- A hinge pin for a crawler's hydraulic arms. The same pin serves at four joints.
- Each joint is a fork, 120 mm over its outer faces, with reamed 20 mm holes.
- At the hardest joint a cylinder's eye, 25 mm wide with a 20 mm bushed bore, stands in the middle. Bosses support the pin to within 0.5 mm of it on both sides.
- A flat keeper, 5 mm thick with a 20.1 mm hole, lies on the near outer face. It must stop the pin from turning and from sliding out.
- Load: 22 kN across the eye, with slow swinging.
- It is pushed in by hand from the near side, in a wet and dirty place.
- Yearly need: 80.

A crew must be able to push this pin in by hand, so it is turned to 19.9 mm, 0.1 under the holes, with a 1.5 mm chamfer at the leading end. It is plain bar of 304, which needs no coating in the wet.

It is 131 mm long: 120 for the fork, 2 beyond the far face, and 9 on the near side. The keeper takes 5 of those, and the last 4 give room for the weld that joins the two.

In double shear it sees 11,000 / 311 = 35 MPa. Bending decides. If the bosses bear over their first 10 mm, the lever is about 11.8 mm, and 11 kN × 11.8 mm over 774 mm³ gives 168 MPa. That is below the roughly 205 at which 304 yields, but not by much. Without the close bosses it would bend.

CAD program (CadQuery, mm):

```python
"""Long pin."""

import cadquery as cq

BODY_S = 60
PIN_D, PIN_PLAY, PIN_PROUD = 20, 0.1, (9, 2)

s = BODY_S

r, top, tip = (PIN_D - PIN_PLAY) / 2, PIN_PROUD[0], -2 * s - PIN_PROUD[1]
body = (
    cq.Workplane("XZ")
    .polyline([(0, tip), (r - 1.5, tip), (r, tip + 1.5), (r, top - 1), (r - 1, top), (0, top)])
    .close()
    .revolve(360, (0, 0), (0, 1))
)

result = body
```
